A spring counterbalance on a robot's shoulder has a cast yoke in its middle, and this housing closes the side behind it. The yoke's face is the datum. It has a centring recess of 260 mm diameter, 3.3 mm deep, round a 250 mm bore. A piston with a guide ring for a 250 mm bore slides out of the yoke into this housing, and its back face comes to 152 mm from the datum. A flat cap closes the far end. Four M12 tie rods on a 292 mm circle, at 45° to the yoke's trunnions, hold cap, housing and yoke together, and run on through a 334 mm housing on the yoke's other side. The springs' pull of up to 37 kN reaches the yoke through this piece as a push. There is no gas pressure. 400 are needed a year.

The load is small for a ring this wide: 37 kN over the tube's 7,300 mm² is 5 MPa. The tie rods must be tightened to more than that in all, or the joints open, and this piece bears their whole tension; but even 40 kN a rod makes only 22 MPa, and 6063-T6 yields at about 170. Stiffness in handling and room for the tie rods decide the shape, so I extrude it in 6063-T6. The profile is a 268 mm tube with four ribs that carry the 13.5 mm rod holes, which saves long drilling. One die also serves the longer housing, and that pays for it at 400 a year.

The length is sawn and faced to 157 mm over all, of which 3 mm are for the spigot. The other 154 mm, from shoulder to cap, leave the piston 2 mm at the back. The raw bore of 248 mm is opened to 250 mm right through, since the guide ring runs over all of it, and the wall is then 9 mm.

A spigot of 259.75 mm, 3 mm long, centres the piece in the yoke. It is shorter than the recess, so the shoulder takes the push.

CAD program (CadQuery, mm):

```python
"""Short barrel."""

import math
import cadquery as cq

LEAD_IN = 0.5
CLEAR = {3: 3.4, 4: 4.5, 5: 5.5, 6: 6.6, 8: 9, 10: 11, 12: 13.5, 16: 17.5, 20: 22, 24: 26}
BARREL_BORE = 250
BARREL_D = 268
TIE_R = 146
TIE_D = 12
YOKE_T = 56
BARREL_BACK = -182
SPIGOT_D, SPIGOT_L, SPIGOT_PLAY = 260, 3, 0.25  # the extrusion is bored where the piston runs, and centred in the yoke


def polar(radius, angle):
    return radius * math.cos(math.radians(angle)), radius * math.sin(math.radians(angle))


def barrel_outline():
    """A circle with four ribs for the tie rods, blended in."""
    r, rib, blend = BARREL_D / 2, 13, 14
    foot = math.degrees(math.acos(((r + blend) ** 2 + TIE_R ** 2 - (rib + blend) ** 2) / (2 * (r + blend) * TIE_R)))
    shape = cq.Workplane("XY").moveTo(*polar(r, 45 - foot))
    for a in (45, 135, 225, 315):
        centres = [cq.Vector(*polar(r + blend, a + side * foot)) for side in (-1, 1)]
        necks = [c + (cq.Vector(*polar(TIE_R, a)) - c).normalized() * blend for c in centres]
        shape = (
            shape.radiusArc(necks[0].toTuple()[:2], blend)
            .threePointArc(polar(TIE_R + rib, a), necks[1].toTuple()[:2])
            .radiusArc(polar(r, a + foot), blend)
            .threePointArc(polar(r, a + 45), polar(r, a + 90 - foot))
        )
    return shape.close()


SHORT_BARREL_L = -BARREL_BACK - YOKE_T / 2

length = SHORT_BARREL_L

spigot = cq.Workplane("XY").circle((SPIGOT_D - SPIGOT_PLAY) / 2).extrude(-SPIGOT_L)

barrel = (
    barrel_outline()
    .extrude(length)
    .union(spigot)
    .faces(">Z").workplane(origin=(0, 0, 0))
    .hole(BARREL_BORE)
    .faces(">Z").workplane(origin=(0, 0, 0))
    .polarArray(TIE_R, 45, 360, 4)
    .hole(CLEAR[TIE_D])
)

result = (
    barrel.edges("%CIRCLE")
    .filter(lambda e: abs(e.radius() - BARREL_BORE / 2) < 0.01)
    .chamfer(LEAD_IN)
)
```
